The next link of a robot arm bolts to this part, which closes the output end of a joint. Distances are from the joint hub's end face, positive toward the joint.

- Hub: 39.57 mm diameter. In its end, on a 17.5 mm radius, are twelve M2 threads from 15° and two 2.02 mm dowels at 30° and 150°.
- Next link: seats at +14.5 on a 43.4 mm pilot bore. Sixteen M2 screws with 3.8 mm heads, 2 mm high, already stand in it on a 49 mm circle. It must go on over them.
- Behind the flange: a fixed-diameter step of the hub, 46.2 mm, at +20.
- A 30 mm circuit board seats at −3, held by M2 threads on a 16.5 mm radius, every 60°. Screw heads and pins inside a 14 mm radius reach toward it.
- Load: 46 N m torque, 20 N m tilt.
- It must come off for service. 1,500 a year.

Keyholes answer the screws that already stand in the link: a 5 mm hole passes each head, and a 2.4 mm slot runs 9° to the side. The link goes on, turns and clamps. The flange is 3 mm thick, so the 2 mm heads behind it pass the hub's step with 0.5 mm to spare.

The cover is turned from aluminium 7075-T6, milled and anodised black. The barrel's thinnest wall is the 1.1 mm relief beside the flange. At 46 N m the shear there is 46,000/(2π × 20.35² × 1.1) = 16 MPa, so the wall could be this thin.

The end wall is 3 mm, which puts the board at its level, and a 28.6 mm opening clears the heads and pins. The cover screws lie between the board's ears. Two unevenly placed dowel holes let the cover on one way only. Four threaded holes take jacking screws, because the close pilot would otherwise hold it.

The model, in build123d:

```python
"""Output cover. z = 0 is its outer face, where the board seats, and z runs toward the joint; the hub's end face is at z = 3.
The Z_ levels start elsewhere: less 9.2, they are distances from the hub's end face."""

import math
from build123d import *

BOARD_T = 1.2
POST_H = 3
Z_GUARD, GUARD_T = 1, 1
Z_OUT_BOARD = Z_GUARD + GUARD_T + POST_H
Z_COVER = Z_OUT_BOARD + BOARD_T
Z_HUB = Z_COVER + 3  # the cover's end wall
Z_LAND, Z_RELIEF = 19.6, 22.4
Z_FLANGE, FLANGE_T = 23.7, 3
Z_NECK = Z_FLANGE + FLANGE_T
OD = 55
M2 = 2
M2_CLEAR = 2.2
EDGE, LEAD_IN = 0.15, 0.3
DOWEL_SLIP_D = 2.07  # reamed for the free end of an oversize dowel
BARREL_D = 43
LAND_D = 43.4
RELIEF_D = 41.8
KEYHOLE_R, KEYHOLE_N, KEYHOLE_D, KEYHOLE_SLOT, KEYHOLE_TURN = 24.5, 16, 5, 2.4, 9
COVER_SCREW_R, COVER_SCREW_N, COVER_SCREW_ANGLE = 17.5, 12, 15
JACK_ANGLES, COVER_DOWEL_ANGLES = (90, 210, 270, 330), (30, 150)  # six holes between the screws; the dowels let the cover on one way only
EAR_R = 16.5
EAR_N = 6
COVER_BORE, COVER_OPENING = 39.6, 28.6


def polar(r, angle, across=0):
    """The point r out along angle, and `across` to the left of that line."""
    a = math.radians(angle)
    return r * math.cos(a) - across * math.sin(a), r * math.sin(a) + across * math.cos(a)


def corner(d, z, c=0, r=0):
    """A corner of a turned outline: diameter, level, and its chamfer or radius."""
    return d, z, c, r


def half_section(corners, base=0):
    """The sketch of a turned outline, with the level `base` as the piece's z = 0."""
    corners = [corner(*c) for c in corners]
    with BuildSketch() as sketch:
        with BuildLine():
            Polyline(*[(d / 2, z - base) for d, z, _, _ in corners], close=True)
        make_face()
        for d, z, c, r in corners:
            vertex = sketch.vertices().sort_by_distance((d / 2, z - base))[0]
            if c:
                chamfer(vertex, c)
            if r:
                fillet(vertex, r)
    return Plane.XZ * sketch.sketch


COVER = [
    (COVER_OPENING, Z_COVER, EDGE), (BARREL_D, Z_COVER, 1), (BARREL_D, Z_LAND), (LAND_D, Z_LAND + 0.2), (LAND_D, Z_RELIEF), (RELIEF_D, Z_RELIEF),
    (RELIEF_D, Z_FLANGE), (OD, Z_FLANGE, EDGE), (OD, Z_NECK, EDGE), (COVER_BORE, Z_NECK, LEAD_IN), (COVER_BORE, Z_HUB), (COVER_OPENING, Z_HUB)]

with BuildPart() as cover:
    revolve(half_section(COVER, Z_COVER), Axis.Z)
    with BuildSketch(Plane.XY.offset(Z_FLANGE - Z_COVER)):  # keyholes for the next link's M2 screws
        with PolarLocations(KEYHOLE_R, KEYHOLE_N):
            Circle(KEYHOLE_D / 2)
        with PolarLocations(0, KEYHOLE_N):
            SlotArc(Edge.make_circle(KEYHOLE_R, start_angle=0, end_angle=KEYHOLE_TURN), KEYHOLE_SLOT)
    extrude(amount=FLANGE_T, mode=Mode.SUBTRACT)
    with PolarLocations(COVER_SCREW_R, COVER_SCREW_N, COVER_SCREW_ANGLE):
        Hole(M2_CLEAR / 2)
    with Locations(*[polar(COVER_SCREW_R, a) for a in JACK_ANGLES]):  # M2, to jack the cover off its pilot
        Hole(M2 / 2)
    with Locations(*[polar(COVER_SCREW_R, a) for a in COVER_DOWEL_ANGLES]):
        Hole(DOWEL_SLIP_D / 2)
    with PolarLocations(EAR_R, EAR_N):  # M2 under the output board's ears
        Hole(M2 / 2)

result = cover.part
```
